Close the outer end of an inflatable leg, airtight, in a drone that is emptied and rolled up after use.

1. The leg is a thin polyurethane-coated tube. Its bore is round, 24.2 mm in radius at its tightest, with a flat across the top 16.6 mm above the axis and shoulders of about 5 mm radius.
2. The leg's pressure is 1.5 bar.
3. A cloth cap 6.4 mm beyond the leg's end takes the end load, once this piece has swelled against it.
4. The joint lies within the leg's length, and pressure must not peel it open.
5. It must fold with the leg, and pass an 88 x 17 mm opening when empty.
6. 600 a year, four to a drone.

A flat disc would have to be joined edge to edge, and pressure would peel that seam open. I make a shallow cup instead. Its 8 mm flange lies inside the leg, where the air presses the weld together.

The cup follows the leg's section, 24.2 mm in radius with the flat at 16.5 mm and 4.8 mm shoulders, so the weld has no puckers. The material is the same family as the leg, polyurethane film on a knit, because it has to weld to it.

It is 0.3 mm thick. Drawing thins the film at the rim, and this end must bulge 6.4 mm before the cap backs it with 0.15 × 1,650 = about 250 N. A sheet is heat-set over a simple plug. At 8 mm deep the draw is easy, and 600 a year pay for a plug but not for a closed mould.

The model, in build123d:

```python
"""Bladder end. A cup whose flange is welded into the end of a leg.

The leg's axis is z, and its top looks toward +y. The cup's mouth, at z = 0, opens into the leg; its closed face, at z = 8, is flush with the leg's end.
"""

from build123d import *

TUBE_R = 25
CLOTH = 0.3  # polyester sailcloth
LINING_R = TUBE_R - CLOTH
FILM, WELD_LAP = 0.1, 8  # the bladder is weldable polyurethane film on a fine stretch knit
END_FILM = 0.3
BLADDER_R = LINING_R - CLOTH
BLADDER_EDGE = 5
SADDLE_Z = 18
FOAM = 1  # guards the leg from the saddle, a plate above it that the motor is screwed to
BLADDER_TOP = SADDLE_Z - CLOTH - FOAM  # the flat that saddle and wires press in runs the whole length


def flattened(radius, top, edge):
    """A round section with a flat top and rounded shoulders."""
    with BuildSketch() as section:
        Circle(radius)
        split(bisect_by=Plane.ZX.offset(top), keep=Keep.BOTTOM)
        fillet(section.vertices().group_by(Axis.Y)[-1], edge)
    return section.sketch


def end_section(inset):
    return flattened(*(size - 2 * FILM - inset for size in (BLADDER_R, BLADDER_TOP, BLADDER_EDGE)))


with BuildPart() as end:
    extrude(end_section(0), amount=WELD_LAP)
    extrude(end_section(END_FILM), amount=WELD_LAP - END_FILM, mode=Mode.SUBTRACT)

result = end.part
```
